Two sealed batteries, each 151 mm long, 98 mm wide, 95 mm high and 3.5 kg, stand end to end in the rear box of a tracked mower, and this part locates them on its flat floor. From the middle between them, a strap over both comes down just past their outer ends and is held by M6 bolts 170 mm to each side, which also pass through this part and the floor. Switchgear begins 188 mm to one side and 197 mm to the other, and the flat floor extends 61 mm forward and 75 mm back. Allow for 30° slopes, jolts of 5 g and some damp; 400 a year.

The strap already holds the batteries down and stops them endways. What remains is sideways movement, at 3.5 × 9.81 × 5 = 172 N per battery in a jolt. Two low walls are enough, and the ends can stay open.

The tray is 1.5 mm DC01, laser-cut and folded to a U that is 372 mm long, 104 mm wide and 22 mm high. Inside it measures 101 mm, which leaves 1.5 mm on each side of the cases. That equals the inside bend radius, so the cases sit flat on the floor and not on the bends.

The ends run 16 mm past the bolts and stop 2 mm before the switchgear. A window of 131 × 78 mm under each battery saves 0.24 kg in all and leaves a 10 mm rim to stand on. The tray is zinc plated.

The part in FreeCAD (millimetres):

```python
"""Battery tray."""

import FreeCAD as App
import Part
from FreeCAD import Vector

SKIN = 1.5
CLEAR = {3: 3.4, 4: 4.5, 5: 5.5, 6: 6.6, 8: 9, 10: 11, 12: 13, 16: 16.5, 20: 20.5}  # holes for bolts
BATTERY = (151, 98, 95)
STRAP_BOLT_X = 170
TRAY_X = 186
SIDES = (1, -1)


def trough(x, y, bottom, top, r):
    """A block from -x to x and -y to y, its long bottom edges rounded with r."""
    block = Part.makeBox(2 * x, 2 * y, top - bottom, Vector(-x, -y, bottom))
    edges = [e for e in block.Edges
             if abs(e.CenterOfMass.z - bottom) < 1e-6 and abs(e.CenterOfMass.x) < 1e-6]
    return block.makeFillet(r, edges)


half = BATTERY[1] / 2 + 2 * SKIN
outside = trough(TRAY_X, half, 0, 22, 2 * SKIN)
inside = trough(TRAY_X + 1, half - SKIN, SKIN, 22 + 5, SKIN)
tray = outside.cut(inside)

length, width = BATTERY[0] - 20, BATTERY[1] - 20
for s in SIDES:
    hole = Part.makeCylinder(CLEAR[6] / 2, SKIN + 2, Vector(s * STRAP_BOLT_X, 0, -1))
    tray = tray.cut(hole)

    # a window under each battery
    window = Part.makeBox(length, width, SKIN + 2,
                          Vector(s * BATTERY[0] / 2 - length / 2, -width / 2, -1))
    window = window.makeFillet(8, [e for e in window.Edges if e.BoundBox.ZLength > 1])
    tray = tray.cut(window)

result = tray
Part.show(result)
```
